Lab vessels ride on this tray, which a shaker moves round a level 19 mm circle. Origin: the centre of the tray's underside; x across, y front to back, mm.

It sits on four 18 mm posts at (±62,±80), with M4 countersunk screws from above. Fixed collars stand only 2 mm below it.

A clamp platform, 279 in x by 330 in y, must drop in and be held without tools. Four M5 thumbscrews do that, two from each side at y=±140, z=10.5. A 3.8 mm rubber mat, 286.5 x 330.5 with a 1.5 mm chamfer round its underside, lies flat on the floor of the tray.

The worst load is 22.7 kg at 250 rpm: 223 N down and 22.7 x 6.5 = 148 N sideways, 60 mm above the surface. Every kilogram of tray adds 12.8 N of shaking at 350 rpm.

Spilled media must not collect. People wipe it with detergent or 70% ethanol, and lift things in and out by hand. 1,000 a year.

Low weight and easy wiping matter most here, so the tray is one piece of 2.5 mm 5052 aluminium sheet, laser-cut and bent.

Inside it measures 287 x 331 mm. That holds the mat with 0.5 mm of play and leaves the platform 1 mm in length and 4 mm a side. The side room is needed for the thumbscrews' clinch nuts, which stand 2 mm inside the rims. The sheet alone would give an M5 screw only three turns of thread. The nuts' holes start 2.3 mm above the bends, near enough for bending to pull them oval, so they are laser-cut small and drilled to 6.4 mm afterwards.

The rims are 18 mm high. This leaves 7.5 mm above the middle of each nut, and a clinch nut of this size needs about 7.1 mm. They also stiffen the floor, which reaches 84 mm sideways past the posts.

The rims stop 5 mm short of each corner, so spills run out there. Their ends are bevelled and their upper edges broken by 0.4 mm for the hands. Each has a 4.5 mm hole midway. The screw holes are countersunk to 9 mm, so the mat lies flat over the heads.

CAD program (FreeCAD, mm):

```python
"""Tray."""

import FreeCAD as App
import Part
from FreeCAD import Vector


def four(x, y):
    return [(-x, -y), (x, -y), (x, y), (-x, y)]


TRAY_W = 292
TRAY_L = 336
TRAY_H = 18
TRAY_T = 2.5
BEVEL = 11
RIM_BREAK = 0.4
RIM_HOLE_D, RIM_HOLE_Z, THUMB_Y, THUMB_NUT_HOLE = 4.5, 12, 140, 6.4
THUMB_Z = 10.5  # an M5 clinch nut needs 7.1 to the rim's edge
TRAY_POSTS = four(62, 80)  # from the tray's middle

ORIGIN = Vector(0, 0, 0)
X, Y, Z = Vector(1, 0, 0), Vector(0, 1, 0), Vector(0, 0, 1)


def channel(width, height, t, length, r=None):
    """Sheet of thickness t bent to a U along Y, with inside radii of r or t."""
    r = r or t

    def block(w, z, radius):
        box = Part.makeBox(w, length, height - z, Vector(-w / 2, -length / 2, z))
        bottom = [e for e in box.Edges if e.CenterOfMass.z < z + 0.01 and abs(e.CenterOfMass.x) > w / 4]
        return box.makeFillet(radius, bottom)

    return block(width, 0, r + t).cut(block(width - 2 * t, t, r))


bend = 2 * TRAY_T
tray = channel(TRAY_W, TRAY_H, TRAY_T, TRAY_L - 2 * bend)
tray = tray.fuse(channel(TRAY_L, TRAY_H, TRAY_T, TRAY_W - 2 * bend).rotated(ORIGIN, Z, 90))
tray = tray.removeSplitter()

for angle, width in ((0, TRAY_W), (90, TRAY_L)):
    end = width / 2 - bend
    corner = Part.Face(Part.makePolygon([
        Vector(end - BEVEL, -TRAY_L, TRAY_H),
        Vector(end, -TRAY_L, TRAY_H),
        Vector(end, -TRAY_L, TRAY_H - BEVEL),
        Vector(end - BEVEL, -TRAY_L, TRAY_H),
    ])).extrude(Vector(0, 2 * TRAY_L, 0))
    hole = Part.makeCylinder(RIM_HOLE_D / 2, 2 * TRAY_L, Vector(0, -TRAY_L, RIM_HOLE_Z), Y)
    for cutter in (corner, corner.mirror(ORIGIN, X), hole):
        tray = tray.cut(cutter.rotated(ORIGIN, Z, angle))

tray = tray.makeChamfer(RIM_BREAK, [
    e for e in tray.Edges
    if isinstance(e.Curve, Part.Line) and e.CenterOfMass.z > TRAY_H - BEVEL and e.Length > BEVEL
])  # tops and bevels of the rims
tray = tray.makeChamfer(RIM_BREAK, [
    e for e in tray.Edges if isinstance(e.Curve, Part.Circle) and len(e.Vertexes) == 1
])  # mouths of their holes

for y in (-THUMB_Y, THUMB_Y):
    tray = tray.cut(Part.makeCylinder(THUMB_NUT_HOLE / 2, 2 * TRAY_W, Vector(-TRAY_W, y, THUMB_Z), X))

sink = (9 - 5.5) / 2  # depth of a 90 degree countersink
for x, y in TRAY_POSTS:
    tray = tray.cut(Part.makeCylinder(5.5 / 2, 2 * TRAY_T, Vector(x, y, -TRAY_T)))
    tray = tray.cut(Part.makeCone(5.5 / 2, 9 / 2, sink, Vector(x, y, TRAY_T - sink)))

result = tray
Part.show(result)
```
